Background: a small electromagnet shakes a screw rail at 120 Hz. Its winding has 620 turns of 0.25 mm wire and needs a former that slides onto the core.

Datum: the core's pole face, with depth measured into the core.
- The E-shaped core has a middle leg 10 x 10 mm. On both sides of the leg is a window 5 mm wide and 15 mm deep.
- The armature swings in front of the pole face, 0.5 mm away at rest and 0.3 mm each way. Nothing may stand out past the face.
- The winding needs a section of at least 12 x 3.6 mm on each side of the leg.
- 24 V; the coil makes less than 1 W of heat.
- The former is wound first, then pushed onto the leg from the front and glued.
- Quantity: 1,200 a year.

Every tenth of a millimetre of wall takes room from the copper, so the walls come first. The window is 5 mm wide; the winding wants 3.6 mm of it.

The tube has a 10.4 mm square bore, which slides onto the 10 mm leg, and is 12 mm outside, so its wall is 0.8 mm. Two flanges of 0.8 mm, 19.6 mm square, hold the wire and clear the outer legs by 0.2 mm a side. Between them the winding gets 12.4 mm of length and 3.8 mm of height. The tube's corners are rounded by 1 mm, so the wire doesn't kink there.

The front flange begins 1 mm behind the pole face, well clear of the armature; the rear one ends at the window's floor.

I print it in PA12 powder. It insulates, stands this little heat, and 1,200 pieces of this size need no mould. The flanges need no support in the powder.

The bore's play is sized for this process. Printed PA12 holds about 0.3 mm either way, so a 10.1 mm bore could come out at 9.8 mm, 0.2 mm too small for the leg. The 10.4 mm bore comes out at 10.1 mm at the least, and still slides on. At the most it is 10.7 mm, which leaves 0.35 mm a side, so the glue is a thick epoxy that fills the gap.

The winding has to suit the 12 mm tube. I ask its designer to draw it 12 mm square inside and 19.2 mm outside, in place of 11.8 mm and 19 mm; it then keeps its 3.6 mm of height and stays within the flanges.

The model, in build123d:

```python
"""Coil bobbin."""

from build123d import *

CORE_LEG = 10
CORE_WINDOW = 15
X = Vector(1, 0, 0)
Y = Vector(0, 1, 0)
Z = Vector(0, 0, 1)
CUT = Mode.SUBTRACT


def across(axis, at=0):
    """The sketch plane across an axis: (y, z) for x, (x, z) for y, (x, y) for z."""
    return {"x": Plane.YZ.offset(at), "y": Plane.XZ.offset(-at), "z": Plane.XY.offset(at)}[axis]


def pull(sketch, axis, span, mode=Mode.ADD):
    extrude(sketch.sketch, amount=span[1] - span[0], dir={"x": X, "y": Y, "z": Z}[axis], mode=mode)


def block(xs, ys, zs, mode=Mode.ADD):
    with Locations(tuple(sum(span) / 2 for span in (xs, ys, zs))):
        Box(*(abs(b - a) for a, b in (xs, ys, zs)), mode=mode)


def slab(axis, span, us, vs, corner, mode=Mode.ADD):
    """A rectangle with round corners, along an axis."""
    with BuildSketch(across(axis, span[0])) as outline:
        with Locations((sum(us) / 2, sum(vs) / 2)):
            RectangleRounded(abs(us[1] - us[0]), abs(vs[1] - vs[0]), corner)
    pull(outline, axis, span, mode)


def about(middle, size):
    return middle - size / 2, middle + size / 2


with BuildPart() as bobbin:
    slab("y", (1, CORE_WINDOW), about(0, CORE_LEG + 2), about(0, CORE_LEG + 2), 1)
    for y in (1, CORE_WINDOW - 0.8):
        slab("y", (y, y + 0.8), about(0, 2 * CORE_LEG - 0.4), about(0, 2 * CORE_LEG - 0.4), 2)
    block(about(0, CORE_LEG + 0.4), (0, CORE_WINDOW), about(0, CORE_LEG + 0.4), CUT)  # slides on even if it is printed 0.3 too small

result = bobbin.part
```
